Under the coil of an air dryer, two sheet-metal legs stand 310 mm apart. A water separator hangs between them and needs a support, which should also keep the legs from racking. In mm: x from the middle between the legs, y rearward from the back of the separator's saddle, z from the floor.
- Separator: its axis is at x 60, y −55. With its pipes it weighs up to 5 kg.
- Saddle: flat back 128 long, z 172.5 to 185.5. An M6 U-bolt passes through it at x 6 and 114, z 179, and its ends reach y 14.
- Legs: flat inner faces, each with two 4.5 holes at y 9, z 178 and 198.
- A filter drier stands behind, from y 24.
- Compressor vibration; damp air, 5 to 40 °C.
- One per dryer, 1200 a year.

The saddle needs a flat seat and the legs need something to screw to. A shallow tray gives both: 1.2 mm galvanised sheet, laser cut, with all four edges folded to the rear. The ends are folded first.

The web is 310 mm long and 40 mm high, and backs the saddle over its height. Two 6.6 mm holes take the U-bolt. The folds are 18 mm deep: they surround the bolt's ends, which stand out 14 mm, and stay 6 mm clear of the drier.

The end folds lie flat on the legs. Each has two 3.2 mm pilots, 20 mm apart, for tapping screws from outside. Two screws an end keep the corner from turning, which a single one would allow.

The separator's 49 N acts 95 mm from the nearer leg: 49 × 95 × 215 / 310 = 3.2 N m. On about 1050 mm³ at the bolt holes that is at most 3 MPa in bending.

The separator also hangs 55 mm ahead of the web, and so twists the beam by 49 × 55 = 2.7 N m. The upper and lower folds, 38.8 mm apart, take this as 69 N each, in opposite directions: 69 × 95 × 215 / 310 = 4.5 N m. On the 65 mm³ of one fold that is 70 MPa, half of the 140 MPa at which soft galvanised sheet may yield.

CAD program (build123d, mm):

```python
"""Cyclone beam. A channel that braces the legs; a U-bolt draws the cyclone, which is the water separator, into a saddle on its web.
The solid's x and y start from the brief's datums, but its z = 0 lies 60 mm above the floor."""

from build123d import *

FRAME_SHEET = 1.2  # thickness of the sheet
CORNER_GAP = 0.2  # between two flanges of a tray
BASE_HEIGHT = 60
M6_HOLE = 6.6
TAPPING_PILOT = 3.2
ROW_PITCH = 21.65
ROWS = 3
ROW_Y = [-186 + row * ROW_PITCH for row in range(ROWS)]
FIN_PITCH = 2.5
FIN_COUNT = 31
FIN_STACKS = 4
STACK_LENGTH = FIN_COUNT * FIN_PITCH
PLATE_X = FIN_STACKS * STACK_LENGTH / 2
CYCLONE_X = 60
CYCLONE_Z = 170
CYCLONE_OFFSET = 30
CYCLONE_Y = ROW_Y[0] + CYCLONE_OFFSET
CYCLONE_D = 102
SADDLE_RISE = 4
BEAM_Y, BEAM_Z = CYCLONE_Y + CYCLONE_D / 2 + SADDLE_RISE, CYCLONE_Z + 18
BEAM_HEIGHT, BEAM_FLANGE, BEAM_SCREW_PITCH = 40, 18, 20
U_BOLT_D = 6
U_BOLT_Z = CYCLONE_Z + 9
X = Vector(1, 0, 0)
Y = Vector(0, 1, 0)
SIDES = (1, -1)
ON_FLOOR = (Align.CENTER, Align.CENTER, Align.MIN)
CUT = Mode.SUBTRACT
BEAM_FIXINGS = [(BEAM_Y + BEAM_FLANGE / 2, BEAM_Z + s * BEAM_SCREW_PITCH / 2) for s in SIDES]
U_BOLT_X = [CYCLONE_X + s * (CYCLONE_D + U_BOLT_D) / 2 for s in SIDES]


def drill(d, starts, way, depth):
    """Round holes from each start along way."""
    with Locations(*[Plane(start, z_dir=way) for start in starts]):
        Cylinder(d / 2, depth, align=ON_FLOOR, mode=CUT)


def block(xs, ys, zs, mode=Mode.ADD):
    """A box between two values on each axis."""
    with Locations((min(xs), min(ys), min(zs))):
        Box(*(abs(b - a) for a, b in (xs, ys, zs)), align=Align.MIN, mode=mode)


def quarter_ring(plane, inner, outer):
    with BuildSketch(plane) as sketch:
        Circle(outer)
        Circle(inner, mode=CUT)
        Rectangle(outer, outer, align=Align.MIN, mode=Mode.INTERSECT)
    return sketch.sketch


def tray(plane, wide, long, t, left=0, right=0, low=0, high=0):
    """A sheet with its outer face on the plane and flanges of the given heights, bent one thickness inside.
    The low and high flanges cover the ends of the left and right ones."""
    bend = 2 * t
    x0, x1 = bend * bool(left) - wide / 2, wide / 2 - bend * bool(right)
    y0, y1 = bend * bool(low) - long / 2, long / 2 - bend * bool(high)
    butt = ((t + CORNER_GAP) * bool(low) - long / 2, long / 2 - (t + CORNER_GAP) * bool(high))
    with BuildPart() as sheet:
        block((x0, x1), (y0, y1), (0, t))
        for height, x, s in ((left, x0, -1), (right, x1, 1)):
            if height:
                extrude(quarter_ring(Plane((x, y0, bend), x_dir=X * s, z_dir=Y * s), t, bend), y1 - y0, dir=Y)
                block((x + s * t, x + s * bend), butt, (bend, height))
        for height, y, s in ((low, y0, -1), (high, y1, 1)):
            if height:
                extrude(quarter_ring(Plane((x0, y, bend), x_dir=Y * s, z_dir=X * -s), t, bend), x1 - x0, dir=X)
                block((-wide / 2, wide / 2), (y + s * t, y + s * bend), (bend, height))
    return plane * sheet.part


with BuildPart() as part:
    add(tray(Plane((0, 0, BEAM_Z - BASE_HEIGHT), x_dir=X, z_dir=Y), 2 * PLATE_X, BEAM_HEIGHT, FRAME_SHEET, *[BEAM_FLANGE] * 4))
    drill(M6_HOLE, [(x, 0, U_BOLT_Z - BASE_HEIGHT) for x in U_BOLT_X], Y, FRAME_SHEET)
    drill(TAPPING_PILOT, [(-PLATE_X, y - BEAM_Y, z - BASE_HEIGHT) for y, z in BEAM_FIXINGS], X, 2 * PLATE_X)

result = part.part
```
